This is the low front beam of a one-person multicopter. It ties two front posts to the sills that carry the front feet, and the passenger's heels rest on it. Datum: the middle of the beam, on its axis.

- The posts are 30 mm wide, centred 175 mm left and right, and their front faces are 15 mm behind the datum.
- The sills' inner faces cross the beam's axis 373.5 mm left and right, and spread outward going forward at 19.9 degrees.
- Posts and sills are 30 mm square tube in aluminium 6061, permanently joined to the beam. Top and bottom must be level with the sills, because a foot cups each corner.
- A cover plate on each side takes one M5 screw from below, 305 mm from the middle.
- In a hard landing each foot pushes up with 1.4 kN. Take half of it at the beam's end; the sill carries the rest.
- Quantity: one a year.

The beam must match the sills' height and weld to them, so it is the same 30 x 30 x 2 mm tube in 6061. It is 747 mm long on its axis, with both ends sawn at 19.9 degrees so that they lie flat on the sills. The front face is the longer one.

The landing load sets the stress. At a post's outer edge the lever is 373.5 - 190 = 183.5 mm, so 700 N gives 128 N m. Divided by a section modulus of 1,961 mm3, that is 66 MPa. Beside a weld 6061 yields at about 110 MPa, so the 2 mm wall holds, with a margin for an uneven share between beam and sill.

Two 7 mm holes in the underside take rivet nuts for the cover plates, since the wall is too thin to tap. The moment there is only 48 N m. They also vent the tube, whose ends are welded shut.

The model, in build123d:

```python
"""Nose tube. The origin is on its axis at the left end, with x to the right, y forward and z up; the brief's datum is halfway along."""

import math
from collections import namedtuple
from build123d import *

def sin(degrees):
    return math.sin(math.radians(degrees))


def cos(degrees):
    return math.cos(math.radians(degrees))


def tan(degrees):
    return math.tan(math.radians(degrees))


X, Y, Z = Vector(1, 0, 0), Vector(0, 1, 0), Vector(0, 0, 1)
SIDES = (1, -1)  # right, left
TUBE = 30
WALL = 2
HALF = TUBE / 2
ROTOR_RING = 1100  # radius of the six axes, and the distance between neighbours
LOW_Z, UP_Z = 72, 282  # the two planes of tubes
RAIL_X = 175
POST_Y = 480
RAIL_END = POST_Y - HALF
CROSS_Y = POST_Y + TUBE  # the cross tubes lie on the outside of the posts
MID_W = 40  # the middle post is 40 x 30, so that a sill's whole mitre and its bead land on it
MID_X = RAIL_X + HALF + MID_W / 2
ROOT_X = MID_X  # where the slanted arms and the sills start
SWEEP = math.degrees(math.atan2(ROTOR_RING * cos(60) - ROOT_X, ROTOR_RING * sin(60) - HALF))
SLANT_REACH = (ROTOR_RING * sin(60) - HALF) / cos(SWEEP)  # root to axis
ARM_PAST, RIM_INSET = 22, 10  # the arm ends past the axis, the rim tubes meet it short of the axis
CROSS_X = ROOT_X + (CROSS_Y - HALF) * tan(SWEEP) - HALF / cos(SWEEP)
SILL = 545
SLANT_RISE, SIDE_RISE = 32, 15  # slopes of the braces
SIDE_BRACE_Z = LOW_Z + 1
BRACE_TIP_TRIM = 4  # the long taper ends in a land
SHOULDER_Z, HEAD_Z, SHOULDER_LEAN = 865, 1060, 20
HEAD_X = RAIL_X - (HEAD_Z - SHOULDER_Z) * tan(SHOULDER_LEAN)
BACK_SCREW_X = 28  # back rest to harness bar
STAY_Y = -215
STAY_LEAN = 30  # the steepest mitre of the saw
STAY_LENGTH = (RAIL_END + STAY_Y) / sin(STAY_LEAN)
VENT = 3  # lets the air out of a tube that is welded shut
RIVET_NUT = {5: (7, 11), 8: (11, 16)}  # thread: hole, length
SLEEVE_HOLE = 14
KEY_HOLE = 11  # ways for the key to the inner motor screw and to the retainer screw
FOOT_AT = (CROSS_Y - HALF - HALF * sin(SWEEP)) / cos(SWEEP)  # along the sill
MOTOR_BOLT_R = 36  # four M5
PAN_X = RAIL_X - HALF
PAN_SCREWS_Y, BELT_Y = (-440, -255), -340
PANEL_POST_Z, PANEL_BAR_X = (790, 840), 55
BAY_Y = 270
TABS_Y = (-130, 60)
BELLY_RAIL_Y, BELLY_CROSS_X = (70, 430), 305
MAST_SCREW_X = 36
STOP_SCREWS_Y = (-175, -110)


def seat(point, normal):
    """A place whose z axis stands out of a face."""
    return Location(Plane(origin=point, z_dir=normal))


def slant(side, end):
    """Direction of a slanted arm."""
    return Vector(side * sin(SWEEP), end * cos(SWEEP), 0)


def on_slant(side, end, distance, z):
    """A point over or under a slanted arm, at a distance from its root."""
    return Vector(side * ROOT_X, end * HALF, z) + slant(side, end) * distance


def rim_node(side, end):
    """Where a rim tube's axis meets the side arm's (end 0) or a slanted arm's."""
    return on_slant(side, end, SLANT_REACH - RIM_INSET, UP_Z) if end else Vector(side * (ROTOR_RING - RIM_INSET), 0, UP_Z)


Cut = namedtuple("Cut", "length start end bevel holes width", defaults=(0, 0, 0, (), TUBE))
Drill = namedtuple("Drill", "at face d through", defaults=(False,))
NUT5, NUT8 = RIVET_NUT[5][0], RIVET_NUT[8][0]
RIM_SPAN = rim_node(1, 1) - rim_node(1, 0)
RIM_HEADING = math.degrees(math.atan2(RIM_SPAN.Y, RIM_SPAN.X))
RIM_MITRES = (90 - RIM_HEADING, 180 - RIM_HEADING - SWEEP)
RIM_LENGTH = RIM_SPAN.length - sum(HALF / cos(mitre) for mitre in RIM_MITRES)
SLANT_BRACE_LENGTH = (UP_Z - HALF - LOW_Z) / sin(SLANT_RISE)
SIDE_BRACE_LENGTH = (UP_Z - HALF - SIDE_BRACE_Z) / sin(SIDE_RISE)
SIDE_BRACE_BLANK = SIDE_BRACE_LENGTH + HALF / tan(SIDE_RISE) - BRACE_TIP_TRIM
SIDE_REACH = ROTOR_RING - RAIL_X - HALF


def lower_rail_cut(side):
    inner = [Drill(RAIL_END + y, Y * side, NUT5) for y in (*PAN_SCREWS_Y, *(BAY_Y + tab for tab in TABS_Y))]
    under = [Drill(RAIL_END + y, -Z, NUT5) for y in BELLY_RAIL_Y]
    return Cut(2 * RAIL_END, holes=[*inner, *under, Drill(RAIL_END + BELT_Y, Y * side, SLEEVE_HOLE, True)])


def upper_rail_cut(side):
    inner = [Drill(RAIL_END + BAY_Y + tab, Y * side, NUT5) for tab in TABS_Y]
    top = [Drill(RAIL_END + y, Z, NUT5) for y in STOP_SCREWS_Y if side > 0]
    return Cut(2 * RAIL_END, holes=[*inner, *top])


def back_post_cut(side):
    foot = LOW_Z - HALF
    return Cut(SHOULDER_Z - foot, end=-SHOULDER_LEAN / 2, holes=[Drill(z - foot, Z * -side, NUT5) for z in PANEL_POST_Z])


def key_holes(reach):
    return [Drill(at, Z, KEY_HOLE, True) for at in (reach - MOTOR_BOLT_R, reach)]


def sill_cut(hand):
    return Cut(SILL, start=-hand * SWEEP, bevel=-SLANT_RISE / 2, holes=[Drill(FOOT_AT, -Z, NUT8)])


CUTS = {
    "right lower rail": lower_rail_cut(1),
    "left lower rail": lower_rail_cut(-1),
    "right upper rail": upper_rail_cut(1),
    "left upper rail": upper_rail_cut(-1),
    "right back post": back_post_cut(1),
    "left back post": back_post_cut(-1),
    "front post": Cut(UP_Z - LOW_Z + TUBE),
    "middle post": Cut(UP_Z - LOW_Z, width=MID_W),
    "shoulder tube": Cut((HEAD_Z - SHOULDER_Z) / cos(SHOULDER_LEAN), SHOULDER_LEAN / 2, SHOULDER_LEAN / 2 - 45),
    "head bar": Cut(2 * HEAD_X, 45 - SHOULDER_LEAN / 2, SHOULDER_LEAN / 2 - 45,
                    holes=[Drill(HEAD_X + s * x, face, NUT5) for x, face in ((MAST_SCREW_X, -Y), (PANEL_BAR_X, Z)) for s in SIDES]),
    "harness bar": Cut(2 * PAN_X, holes=[Drill(PAN_X + s * BACK_SCREW_X, Y, NUT5) for s in SIDES]),
    "stay": Cut(STAY_LENGTH, -STAY_LEAN, 90 - STAY_LEAN, holes=[Drill(60, -Y, VENT)]),
    "cross tube": Cut(2 * CROSS_X, -SWEEP, SWEEP, holes=[Drill(CROSS_X, -Y, VENT)]),
    "nose tube": Cut(2 * CROSS_X, -SWEEP, SWEEP, holes=[Drill(CROSS_X + s * BELLY_CROSS_X, -Z, NUT5) for s in SIDES]),
    "side arm": Cut(SIDE_REACH + ARM_PAST, holes=key_holes(SIDE_REACH)),
    "slanted arm": Cut(SLANT_REACH + ARM_PAST, SWEEP, holes=key_holes(SLANT_REACH)),
    "right hand sill": sill_cut(1),
    "left hand sill": sill_cut(-1),
    "slanted brace": Cut(SLANT_BRACE_LENGTH, SLANT_RISE / 2, SLANT_RISE - 90, holes=[Drill(80, Y, VENT)]),
    "side brace": Cut(SIDE_BRACE_BLANK, SIDE_RISE, holes=[Drill(80, Y, VENT)]),
    "rim tube": Cut(RIM_LENGTH, *RIM_MITRES, holes=[Drill(100, -Y, VENT)]),
}
cut = CUTS["nose tube"]

with BuildPart() as tube:
    with BuildSketch(Plane.YZ.offset(-TUBE)):
        Rectangle(cut.width, TUBE)
        Rectangle(cut.width - 2 * WALL, TUBE - 2 * WALL, mode=Mode.SUBTRACT)
    extrude(amount=cut.length + 2 * TUBE)
    split(bisect_by=Plane((0, 0, 0), z_dir=(1, -tan(cut.start), 0)))
    split(bisect_by=Plane((cut.length, 0, 0), z_dir=(-1, tan(cut.end), tan(cut.bevel))))
    for hole in cut.holes:
        with Locations(seat(X * hole.at + hole.face * HALF, hole.face)):
            Hole(hole.d / 2, TUBE + 1 if hole.through else HALF)

result = tube.part
```
